- Closes the rear end of a driverless sweeper and shows its lamps and sensors.
- Datum: x forward from the rear axle, y = 0 the middle, z up from the road.
- It meets the side panels and deck at x = −470: y = ±460, z = 150 to 427.
- Steel seats behind it lie at x = −537: frame rail ends at y = ±220 with M8 threads for docking buffers, and a bracket with M5 threads at y = ±65 for charging contacts. All at z = 280.
- On its back: lamps 50 × 100 at y = ±370 and sensors of 24 mm at y = ±300, all at z = 275; a 20 mm camera at y = 0, z = 320. Leads pass behind each lamp and at y = 0, z = 280.
- Docking shoves must reach the steel. Sun, spray, −20 to 45 °C. 200 a year.

This is a shallow tray 70 mm deep. For 200 a year I vacuum form it from 3 mm ASA over one male tool; ASA keeps its colour in the sun. The walls run in from 920 × 277 mm at the rim to 820 × 140 at the back. They lean by 35° or more, so it lifts off the tool freely.

The back is flat because everything sits on it. At 140 mm high it takes the 100 mm lamps with room for 8 mm edge radii. Its inner face lies at x = −537, on the steel seats, so the buffers clamp the skin against the rail ends and docking loads pass straight through it into the steel.

ASA grows about 3 mm per metre more than steel over 40 K. At y = 220 that is 0.7 mm, so the M8 studs get 10 mm holes. At y = 65 it is 0.2 mm, and 5.5 mm holes are enough. Lead holes are 14 mm.

The model, in FreeCAD:

```python
"""Tail cover."""

import math
import FreeCAD as App
import Part
from FreeCAD import Vector

HALF_W = 460
DECK_Z = 427
SKIN = 3
TAIL_X = -470
SONAR_D = 24
CAMERA_D = 20
TAIL_END, TAIL_END_W, TAIL_END_Z, TAIL_LAMP_Y, TAIL_SONAR_Y = -540, 820, (205, 345), 370, 300
TAIL_FITTING_Z, TAIL_CAMERA_Z, CONTACT_SCREW_Y = 275, 320, 65
CLEAR = {3: 3.4, 4: 4.5, 5: 5.5, 6: 6.6, 8: 9, 10: 11, 12: 13.5}
RAIL_Y = 220
RAIL_Z = 280
Z = Vector(0, 0, 1)
SIDES = (-1, 1)  # left, right


def patch(x0, y0, x1, y1, r, z):
    """A rounded rectangular wire at height z."""
    centres = ((x0 + r, y0 + r), (x1 - r, y0 + r), (x1 - r, y1 - r), (x0 + r, y1 - r))
    runs = []
    for k, (x, y) in enumerate(centres):
        angles = [math.radians(180 + 90 * k + turn) for turn in (0, 45, 90)]
        runs.append([Vector(x + r * math.cos(a), y + r * math.sin(a), z) for a in angles])
    edges = []
    for run, following in zip(runs, runs[1:] + runs[:1]):
        edges.append(Part.Arc(*run).toShape())
        edges.append(Part.LineSegment(run[-1], following[0]).toShape())
    return Part.Wire(edges)


def drill(shape, d, depth, spots, way=-Z):
    """Holes from each spot along way."""
    return shape.cut([Part.makeCylinder(d / 2, depth, Vector(*at), way) for at in spots])


def tail_body(wall=0.0):
    """The tail as a solid along Z, from its rim (z = 0) to its back; x is across, y is up."""
    depth, sections = TAIL_X - TAIL_END, []
    rim, back = (HALF_W, 150, DECK_Z), (TAIL_END_W / 2, *TAIL_END_Z)
    for z in (-12 if wall else 0, depth - wall):
        w, low, high = (a + (b - a) * z / depth + math.copysign(wall * math.hypot(1, (b - a) / depth), b - a) for a, b in zip(rim, back))
        sections.append(patch(-w, low, w, high, 25 - 0.85 * wall, z))
    body = Part.makeLoft(sections, True, True)
    back_face = max(body.Faces, key=lambda f: f.CenterOfMass.z)
    return body.makeFillet(8 - wall, back_face.Edges)


tail = tail_body().cut(tail_body(SKIN))
tail = drill(tail, 10, 10, [(side * RAIL_Y, RAIL_Z, TAIL_X - TAIL_END) for side in SIDES])
tail = drill(tail, 14, 10, [(y, z, TAIL_X - TAIL_END) for y, z in ((-TAIL_LAMP_Y, TAIL_FITTING_Z), (0, RAIL_Z), (TAIL_LAMP_Y, TAIL_FITTING_Z))])
tail = drill(tail, CLEAR[5], 10, [(side * CONTACT_SCREW_Y, RAIL_Z, TAIL_X - TAIL_END) for side in SIDES])
tail = drill(tail, SONAR_D, 10, [(side * TAIL_SONAR_Y, TAIL_FITTING_Z, TAIL_X - TAIL_END) for side in SIDES])
tail = drill(tail, CAMERA_D, 10, [(0, TAIL_CAMERA_Z, TAIL_X - TAIL_END)])

result = tail
Part.show(result)
```
